A transfer robot's steered drive wheel hangs from an upright kingpin. This part holds the kingpin's bearings in the base.

- Datum: underside of an 8 mm steel plate, on the steering axis. The plate has a 58 mm hole and four M5 threads on a 71 mm circle.
- Bearings: two 6005 (25 × 47 × 12), outer faces at 0 and 44 mm above the datum. A spacer with a 40.4 mm collar stands between their inner rings and must be kept centred.
- A gear turns 3 mm below the datum; nothing may reach down to it.
- The steering motor's flange begins 49 mm from the axis, above the plate.
- Loads from the tyre, 200 mm below the datum: 750 N upward, 39 mm beside the axis, and 267 N along the floor.
- The unit goes in from above, with its bearings fitted.
- 40 a year.

The floor force sets the load. About the lower bearing it makes 267 N × 206 mm = 55 N m, and the offset wheel adds 29 N m across it: 62 N m together. The bearings' centres are 32 mm apart, so each takes about 2 kN sideways, which a 6005 carries.

It is a round part, so I turn it from 6061. A 57.96 mm spigot fills the plate's hole and ends flush with the underside, clear of the gear. An 84 mm flange, 8 mm thick, lies on top of the plate; its edge at 42 mm stays 7 mm from the motor. Four 5.5 mm holes match the threads.

Both bearing seats are 46.98 mm, a light press fit, and 12 mm deep. Between them the bore narrows to 41 mm. That leaves a shoulder for each outer ring, and the lower one takes the wheel's upward load. The same bore keeps the spacer's collar centred with 0.3 mm of play all round.

CAD program (CadQuery, mm):

```python
"""Steering housing."""

import cadquery as cq

CLEAR = {3: 3.4, 4: 4.5, 5: 5.5, 6: 6.6, 8: 9, 12: 13}
LEAD = 0.5  # lead-in chamfers
SEAT_GRIP = 0.02  # bearing seats lie in the middle of N7
PLATE_T = 8
KING_BEARING_D = 47
KING_BEARING_W = 12
KING_HOUSING_D = 58
KING_HOUSING_L = 44
KING_FLANGE_D = 84
KING_BOLT_R = 35.5


d, bore, length, width = KING_HOUSING_D - 0.04, KING_BEARING_D - SEAT_GRIP, KING_HOUSING_L, KING_BEARING_W

spigot = cq.Workplane("XY").circle(d / 2).extrude(PLATE_T)
flange = (
    cq.Workplane("XY", origin=(0, 0, PLATE_T))
    .circle(KING_FLANGE_D / 2)
    .extrude(PLATE_T)
    .edges("%CIRCLE")
    .chamfer(LEAD)
)
barrel = (
    cq.Workplane("XY", origin=(0, 0, 2 * PLATE_T))
    .circle(KING_HOUSING_D / 2)
    .extrude(length - 2 * PLATE_T)
)

passage = cq.Workplane("XY").circle(41 / 2).extrude(length)
lower_seat = cq.Workplane("XY").circle(bore / 2).extrude(width)
upper_seat = lower_seat.translate((0, 0, length - width))
bolts = (
    cq.Workplane("XY")
    .polarArray(KING_BOLT_R, 45, 360, 4)
    .circle(CLEAR[5] / 2)
    .extrude(length)
)

housing = (
    spigot.union(flange)
    .union(barrel)
    .cut(passage)
    .cut(lower_seat)
    .cut(upper_seat)
    .faces("<Z or >Z")
    .edges("%CIRCLE")
    .chamfer(LEAD)
    .cut(bolts)
)

result = housing
```
